A radar housing of printed nylon is towed by two links. This part reinforces its right side at the pivot and limits its swing. Datum: the pivot axis at the housing's side face; x to the rear, z up.

- An M6 shoulder screw passes through at (0, 0) into the housing and is tightened against this part.
- The link runs forward from the pivot. Its bush begins 4.25 mm from the housing, the link itself at 5.25 mm, and it needs a little play.
- A screw head on the link, 7 mm across, stands 28 mm from the pivot and reaches to 1.25 mm from the housing. It must stop the radar 20° either way from the link.
- M4 inserts in the housing at (-112, 0), (-60, -6) and (21, -4).
- Load: 200 N of forward pull at the pivot; 1 N·m at the stops.
- Salt water and sand. Ten a year.

Nylon alone should not take a snag at one insert, so a metal plate ties the pivot to three more fixings spread over 133 mm.

The bush sets the thickness: 4 mm leaves 0.25 mm of play. 6061-T6 is strong, and paint guards it against salt. The link sweeps over the front two screws with only 1.25 mm to spare, so all three are countersunk.

An arc slot at 28 mm radius, 7.5 mm wide, takes the link's screw head and ends the swing at 20° both ways. The head overlaps the plate's edge by 2.75 mm. At 1 N·m it presses with 36 N.

The slot makes the weakest section. About 30 mm of height remains beside it, so 200 / (30 x 4) = 1.7 MPa. But 5 mm of that lies below the slot and 25 mm above, which puts the section's centre 19 mm above the pull. The bending, 200 x 19 = 3800 N·mm, adds 3800 x 37 / 33 000 = 4.3 MPa at the lower edge: 6 MPa in all, where 6061-T6 yields at some 240 MPa. The outline is laser cut with the slot and pivot hole; the countersinks and the coating follow.

The model, in build123d:

```python
"""Right cheek, the left one mirrored. z = 0 lies on the housing; z points outward and y down."""

import math
from build123d import *

Z = Vector(0, 0, 1)
CLEAR = {3: 3.4, 4: 4.5, 5: 5.5, 6: 6.6}  # clearance holes
CAP_HEAD, SUNK_HEAD = {3: 5.5, 4: 7, 5: 8.5, 6: 10}, {3: 6.72, 4: 8.96}  # ISO 4762; ISO 10642
PIVOT_HOLE = 6.2
STOP_R = 28
RADAR_SWING = (-20, 20)
CHEEK_T, CHEEK_SCREWS = 4, [(-112, 0), (-60, -6), (21, -4)]
CHEEK = [(-126, -18, 5), (34, -18, 5), (34, 17, 6), (-52, 47, 120), (-126, 37, 5)]


def outline(plane, corners):
    """A closed sketch through corners (x, y) or (x, y, radius)."""
    points, turns = [Vector(*c[:2]) for c in corners], []
    for k, (c, p) in enumerate(zip(corners, points)):
        a, b = (points[k - 1] - p).normalized(), (points[(k + 1) % len(points)] - p).normalized()
        r, half = c[2] if len(c) > 2 else 0, math.radians(a.get_angle(b)) / 2
        turns.append([p + a * (r / math.tan(half)), p + (a + b).normalized() * (r / math.sin(half) - r), p + b * (r / math.tan(half))] if r else [p])
    with BuildSketch(plane) as sketch:
        with BuildLine():
            for before, turn in zip(turns[-1:] + turns, turns):
                if (turn[0] - before[-1]).length > 1e-6:
                    Line(before[-1], turn[0])
                if len(turn) == 3:
                    ThreePointArc(*turn)
        make_face()
    return sketch.sketch


def prism(plane, corners, length, mode=Mode.ADD):
    extrude(outline(plane, corners), amount=length, dir=plane.z_dir, mode=mode)


def aim(at, way):
    """A place whose z points along way."""
    return Plane(at, z_dir=way).location


def rods(places, way, d, length, mode=Mode.ADD):
    with Locations(*[aim(at, way) for at in places]):
        Cylinder(d / 2, length, align=(Align.CENTER, Align.CENTER, Align.MIN), mode=mode)


def holes(places, way, d, length):
    rods(places, way, d, length, Mode.SUBTRACT)


def on(z, points):
    return [(x, y, z) for x, y in points]


def make_left_cheek():
    """Carries the pivot and the slot that ends the radar's swing; z = 0 lies on the housing, and y points up until the part is mirrored."""
    with BuildPart() as cheek:
        prism(Plane.XY, CHEEK, CHEEK_T)
        holes([(0, 0, 0)], Z, PIVOT_HOLE, CHEEK_T)
        with BuildSketch():
            SlotArc(Edge.make_circle(STOP_R, start_angle=180 - RADAR_SWING[1] + 0.5, end_angle=180 - RADAR_SWING[0] - 0.5), CAP_HEAD[4] + 0.5)
        extrude(amount=CHEEK_T, mode=Mode.SUBTRACT)
        with Locations(*on(CHEEK_T, CHEEK_SCREWS)):
            CounterSinkHole(CLEAR[4] / 2, SUNK_HEAD[4] / 2, counter_sink_angle=90)
    return cheek.part


with BuildPart() as cheek:
    add(make_left_cheek())
    mirror(about=Plane.XZ, mode=Mode.REPLACE)

result = cheek.part
```
